- Purpose: to lengthen a cylinder's piston, so that it can push and pull a lever farther away.
- Joint A, the datum: a 5.49 mm screw fixes the link to the flat side of the piston's head.
- Joint B, 52.5 mm from A along the stroke: a 5.49 mm screw, fast in the lever, on which the link turns.
- The head has two lugs, 1.2 mm high, 5.1 mm to one side of the line from A to B. They are there to stop the link from swinging about A.
- Force along the link: 50 N push, 11 N pull.
- Indoor use. 10,000 a year, beside 140,000 other straight members of the kit with holes on a 7.5 mm pitch.

A link that only pushes and pulls needs little section. What it needs is a straight edge against the lugs. At 10 mm wide its edge stands about 0.1 mm from them, so one screw and the lugs keep it in line with the stroke.

The two joints are seven pitches apart, so the kit's injection moulded ABS strip serves, snipped through the middle of its eleventh hole, which leaves ten whole ones. At the piston the screw bites into the hole's teeth. At the lever the teeth are reamed out to 5.7 mm, which leaves 0.2 mm of play on the screw.

The weakest section is beside that reamed hole: (10 − 5.7) × 4.5 = 19 mm², so 50 N gives under 3 MPa of direct stress; the joints lie on the link's faces, which adds some bending. Two further holes lie beyond the lever's joint.

The model, in FreeCAD:

```python
"""Link strip. The origin is hole 0, beyond the lever: joint A is hole 9, at x = 67.5, and joint B is hole 2, at x = 15."""

import math
import FreeCAD as App
import Part
from FreeCAD import Vector

PITCH = 7.5
HOLE_D = 5.2
TEETH, TOOTH_W, TOOTH_TIP_D = 6, 1.3, 4.7  # the teeth are crush ribs, 0.2 tight on a dowel
LEAD_IN_D = 5.8
LEAD_IN = 0.7
RUNNING_D = 5.7  # a hole that turns on a pivot screw
DRAFT, PIN_DRAFT = 1, 0.55  # degrees
STRIP_W, STRIP_T = 10, 4.5
LINK_HOLES, LINK_PIN = 10, 2


def slope(length, angle=PIN_DRAFT):
    return length * math.tan(math.radians(angle))


def toothed_hole(depth):
    """The room of one toothed hole, centred on the origin: six teeth between grooves, and a lead-in at each mouth."""
    root, tip, mouth = HOLE_D / 2 - slope(depth / 2), TOOTH_TIP_D / 2, LEAD_IN_D / 2
    at_root = math.asin(TOOTH_W / 2 / root)  # half the angle that a tooth takes up
    at_tip = math.asin(TOOTH_W / 2 / tip)
    step = 2 * math.pi / TEETH

    def point(radius, angle):
        return Vector(radius * math.cos(angle), radius * math.sin(angle), -depth / 2)

    edges = []
    for i in range(TEETH):
        a = (i + 0.5) * step
        edges += [
            Part.LineSegment(point(root, a - at_root), point(tip, a - at_tip)).toShape(),
            Part.Arc(point(tip, a - at_tip), point(tip, a), point(tip, a + at_tip)).toShape(),
            Part.LineSegment(point(tip, a + at_tip), point(root, a + at_root)).toShape(),
            Part.Arc(point(root, a + at_root), point(root, a + step / 2), point(root, a + step - at_root)).toShape(),
        ]
    hole = Part.Face(Part.Wire(edges)).extrude(Vector(0, 0, depth))
    bottom = Part.makeCone(mouth, mouth - LEAD_IN, LEAD_IN, Vector(0, 0, -depth / 2))
    top = Part.makeCone(mouth - LEAD_IN, mouth, LEAD_IN, Vector(0, 0, depth / 2 - LEAD_IN))
    return hole.fuse([bottom, top]).removeSplitter()


def make_strip(holes):
    """Along +x, with hole 0 at the origin, and cut off square through the middle of the hole after the last."""
    h, w = STRIP_T / 2, STRIP_W / 2
    inset = slope(h, DRAFT)
    start, end = -PITCH / 2, holes * PITCH

    # the drafted sides, seen along x
    x = start - PITCH
    section = Part.makePolygon([Vector(x, y, z) for y, z in (
        (-w, 0), (-w + inset, -h), (w - inset, -h), (w, 0), (w - inset, h), (-w + inset, h), (-w, 0))])
    bar = Part.Face(section).extrude(Vector(end - start + 2 * PITCH, 0, 0))

    # the drafted end and the square one, seen along y
    profile = Part.makePolygon([Vector(x, -STRIP_W, z) for x, z in (
        (start, 0), (start + inset, -STRIP_T / 2), (end, -STRIP_T / 2),
        (end, STRIP_T / 2), (start + inset, STRIP_T / 2), (start, 0))])
    strip = bar.common(Part.Face(profile).extrude(Vector(0, 2 * STRIP_W, 0)))

    hole = toothed_hole(STRIP_T)
    return strip.cut([hole.translated(Vector(k * PITCH, 0, 0)) for k in range(holes + 1)])


part = make_strip(LINK_HOLES)
part = part.cut(Part.makeCylinder(RUNNING_D / 2, 2 * STRIP_T, Vector(LINK_PIN * PITCH, 0, -STRIP_T)))

result = part.removeSplitter()
Part.show(result)
```
